A coating cabinet of about 1,400 kg stands on a frame with posts 50 mm square. Please design the rail that joins a corner post to the middle post. It is used on both long sides, at floor level and at waist level.

- The facing sides of the two posts are 1,036 mm apart. The rail's outer side lies flush with theirs.
- Inside, 50 mm square beams meet the rail: one centred 400 mm from the corner post's face, at floor level another at 165 mm.
- At floor level the first carries two castors. When the cabinet is rolled each bears 350 kg, so the beam's end pushes the rail upward with 3.4 kN.
- A door latch closes behind one of the lower rails, 50.3 mm in from its outer side.

The frame is permanent, and hoses may drip on it. Four go into each cabinet, 48 a year.

The rail has to bridge 1,036 mm, lie flush with 50 mm posts and let a latch close behind it. A 50 x 50 x 3 mm square tube in S235 does all three. It is sawn square to 1,036 mm and welded between the posts.

The castor beam gives the largest load. If the ends could turn freely, the moment would be 3,430 N x 400 x 636 / 1,036 = 0.84 million N mm. The tube's section modulus is about 7,900 mm³, so the stress is 107 MPa against a yield of 235 MPa. If an uneven floor leaves two castors carrying everything, it at most doubles, still below yield; the welded ends lower it.

Both ends are closed by the posts. A 7 mm hole in the underside, 20 mm from one end, lets the air out while the last seam is welded. Powder coating protects the outside from drips.

The model, in build123d:

```python
"""Side rail A. Its origin lies in the middle of the tube; x runs along it from the corner post, whose face is at x = -518, and z is up."""

import math
from build123d import *

TUBE, TUBE_WALL = 50, 3
WELD_VENT = 7  # lets the air out of a tube that is welded shut
MID_Y = 1111
BAY_A = MID_Y - 1.5 * TUBE
SENSOR_D = 12
CENTRE, CUT = [(0, 0)], Mode.SUBTRACT


def spot(axis, u, v, along):
    return {"Z": (u, v, along), "X": (along, u, v), "Y": (u, along, v)}[axis]


def raise_sketch(sketch, a, b, axis="Z", mode=Mode.ADD):
    plane = {"Z": Plane.XY.offset(a), "X": Plane.YZ.offset(a), "Y": Plane.XZ.offset(-a)}[axis]
    extrude(plane * sketch, amount=abs(b - a), dir=spot(axis, 0, 0, math.copysign(1, b - a)), mode=mode)


def boss(d, a, b, at=CENTRE, axis="Z", mode=Mode.ADD):
    with BuildSketch() as section:
        with Locations(*at):
            Circle(d / 2)
    raise_sketch(section.sketch, a, b, axis, mode)


def drill(d, a, b, at=CENTRE, axis="Z"):
    boss(d, a, b, at, axis, CUT)


def pad(wide, long, radius, a, b, at=CENTRE, axis="Z", mode=Mode.ADD, rim=0):
    """A rectangle with round corners; with rim, only a band of that width inside its outline."""
    with BuildSketch() as section:
        with Locations(*at):
            RectangleRounded(wide, long, radius) if radius else Rectangle(wide, long)
            if rim:
                RectangleRounded(wide - 2 * rim, long - 2 * rim, radius - rim, mode=CUT)
    raise_sketch(section.sketch, a, b, axis, mode)


def box_tube(a, b, axis, wall=TUBE_WALL):
    pad(TUBE, TUBE, wall + 2, a, b, axis=axis, rim=wall)


long = BAY_A
top = ()
side = ()
back = ()
bolts = ()
sensors = ()
wall = TUBE_WALL
thread = 5

with BuildPart() as part:
    box_tube(-long / 2, long / 2, "X", wall)
    drill(WELD_VENT, -TUBE / 2, 0, [(20 - long / 2, 0)])
    if top:
        drill(thread, 0, TUBE / 2, [(x, 0) for x in top])
    for face, row in ((-TUBE / 2, side), (TUBE / 2, back)):
        if row:
            drill(5, face, 0, [(x, 0) for x in row], "Y")
    if bolts:
        drill(11, -TUBE / 2, TUBE / 2, [(x, 0) for x in bolts])
    if sensors:
        drill(SENSOR_D, -TUBE / 2, TUBE / 2, [(x, 0) for x in sensors], "Y")

result = part.part
```
